- Retains the bearings at both ends of an upright ball screw in a robot's lift. The same part serves both ends.
- Each bearing block has four M3 threads on a 27 mm square round the screw's axis.
- Lower block, cap on top: two bearings 28 mm across, whose outer rings stand 0.4 mm proud and must be clamped. Their inner rings, 17.1 mm across, turn.
- Upper block, cap underneath: one bearing 26 mm across, which must keep 0.3 mm of end float each way. Its inner ring is 15.1 mm across.
- The 15 mm screw passes through.
- Load: 1.425 N m x 2π / 0.005 m x 0.9 = 1,610 N upward on the lower cap, if the drive stalls on the lower buffers.
- Room: the carriage passes 21 mm in front of the axis; the frame stands 25 mm behind it.
- 400 a year, two per robot.

A flat plate does both jobs, because the blocks decide whether a bearing is clamped or floats. I cut it by laser from 4 mm stainless 304.

The 24 mm bore covers 2 mm of the lower bearings' outer rings and 1 mm of the upper one's. It stays more than 3 mm clear of the inner rings, which turn.

The outline is a 36 mm square with 3 mm corners. It leaves 4.5 mm from each screw's centre to the edge, and 3 mm to the passing carriage.

The plate is weakest beside the bore, where two strips of 6 x 4 mm remain. Under 1,610 N each half carries 805 N, with 5.2 mm between the screws' line and the ring's push. That gives 805 x 5.2 / (12 x 4² / 6) = 131 MPa. 304 starts to yield at about 205 MPa. A 3 mm plate would reach 805 x 5.2 / (12 x 3² / 6) = 233 MPa, so a stall could leave a set in the cap and slacken the rings that it must clamp.

The lower cap's screws pull it down across the 0.4 mm gap, and so bend it in the same way. They get 0.3 N m and no more: about 0.3 / (0.2 x 0.003) = 500 N each, or 2,000 N in all. That holds the rings through a stall, at 131 x 2,000 / 1,610 = 163 MPa. A stall is still to be tested.

CAD program (build123d, mm):

```python
"""Bearing cap."""

from functools import cache
from build123d import *

CLEAR = {2.5: 2.9, 3: 3.4, 4: 4.5, 5: 5.5, 6: 6.6, 8: 9}
B6001 = (12, 17.1, 28, 8)
CAP_PITCH = 27
CAP_T = 4  # 3 could take a set when the drive stalls
UP = (0, 0, 1)
ON_FLOOR = (Align.CENTER, Align.CENTER, Align.MIN)
CUT = Mode.SUBTRACT


def corners(w, h, at=(0, 0)):
    return [(at[0] + u * w / 2, at[1] + v * h / 2) for u in (-1, 1) for v in (-1, 1)]


def level(points, z, dx=0):
    """Places in plan, at a height."""
    return [(x + dx, y, z) for x, y in points]


def drill(points, way, d, depth):
    with Locations(*[Plane(p, z_dir=way) for p in points]):
        Cylinder(d / 2, depth, align=ON_FLOOR, mode=CUT)


@cache
def make_bearing_cap():
    with BuildPart() as cap:
        with BuildSketch():
            RectangleRounded(CAP_PITCH + 9, CAP_PITCH + 9, 3)
            Circle(B6001[2] / 2 - 2, mode=CUT)
        extrude(amount=CAP_T)
        drill(level(corners(CAP_PITCH, CAP_PITCH), 0), UP, CLEAR[3], CAP_T)
    return cap.part


result = make_bearing_cap()
```
